One end of a robot's counterbalance cylinder swings on this pin, which stands out from a cast iron column. Measure from the column's machined face. Into the casting runs a 60 mm bore, 72 mm deep, with an M16 thread beyond its floor. The bore's mouth has a chamfer 2.2 mm wide and 3.8 mm deep. Outward, a bearing with a 50 mm bore and 28 mm width begins at 42 mm; its inner ring needs a 58 mm shoulder. The cylinder's eye surrounds the pin from 6 mm outward, with an 82 mm hole up to the bearing, and tilts slightly. One M16 screw with a thick washer has to hold pin and bearing together. The pull is 36 kN in work and 75 kN at the relief pressure. 400 a year.

The pull acts at mid-bearing, 56 mm from the casting, so 75 kN gives 4.2 kN m at the mouth of the bore. A 60 mm section with a 17.5 mm hole has a modulus of 21,050 mm³, hence 200 MPa. Quenched and tempered 42CrMo4 takes that with room for fatigue. The pin is turned and drilled from bar, and only seat and journal are ground.

The seat is 60.06 mm across for a press fit and 70 mm long, so it stops 2 mm short of the floor and the screw can draw the collar tight. That collar is 78 mm across and 6 mm thick, with a 2 mm fillet at the most stressed corner. From there the pin tapers to the 58 mm shoulder, clear of the eye's 82 mm hole.

The journal ends 0.5 mm inside the bearing, so the washer clamps the ring and not the pin.

The model, in OpenSCAD:

```openscad
// Tail pin.

$fn = 96;

TAIL_Y = -150;
PIN_D = 60;
PIN_COLLAR = 78;
PIN_FILLET = 2;
PIVOT_BORE = 50;
PIVOT_W = 28;
PIVOT_SHOULDER = 58;
HEAD_W = 100;
HEAD_COLLAR = 6;
BALANCER_Y = TAIL_Y - HEAD_COLLAR - HEAD_W / 2;
CLEARANCE_16 = 17.5;

PIN_SEAT = 70;  // length in the casting
PIN_REACH = TAIL_Y - BALANCER_Y - PIVOT_W / 2;  // from there to the bearing


// Points of an arc about c, from angle a to angle b.
function arc(c, r, a, b, steps = $fn / 4) =
    [for (i = [0 : steps]) let (t = a + (b - a) * i / steps) c + r * [cos(t), sin(t)]];


// Pressed into its casting; one screw through keeper and pin clamps the bearing, and draws the collar against the casting.
module pin_profile(pin_seat, reach) {
    seat = PIN_D / 2 + 0.03;
    journal = PIVOT_BORE / 2 - 0.005;
    shoulder = PIVOT_SHOULDER / 2;
    hole = CLEARANCE_16 / 2;
    end = reach + PIVOT_W - 0.5;
    journal_fillet = 1;

    collar = concat(
        arc([seat + PIN_FILLET, -PIN_FILLET], PIN_FILLET, 180, 90),
        [
            [PIN_COLLAR / 2, 0],
            [PIN_COLLAR / 2, 6],
            [shoulder, reach - 2],
            [shoulder, reach]
        ],
        arc([journal + journal_fillet, reach + journal_fillet], journal_fillet, 270, 180)
    );

    polygon(concat(
        [[hole, -pin_seat], [seat - 1, -pin_seat], [seat, 3 - pin_seat]],
        collar,
        [[journal, end - 1.5], [journal - 1, end], [hole, end]]
    ));
}


rotate_extrude()
    pin_profile(PIN_SEAT, PIN_REACH);
```
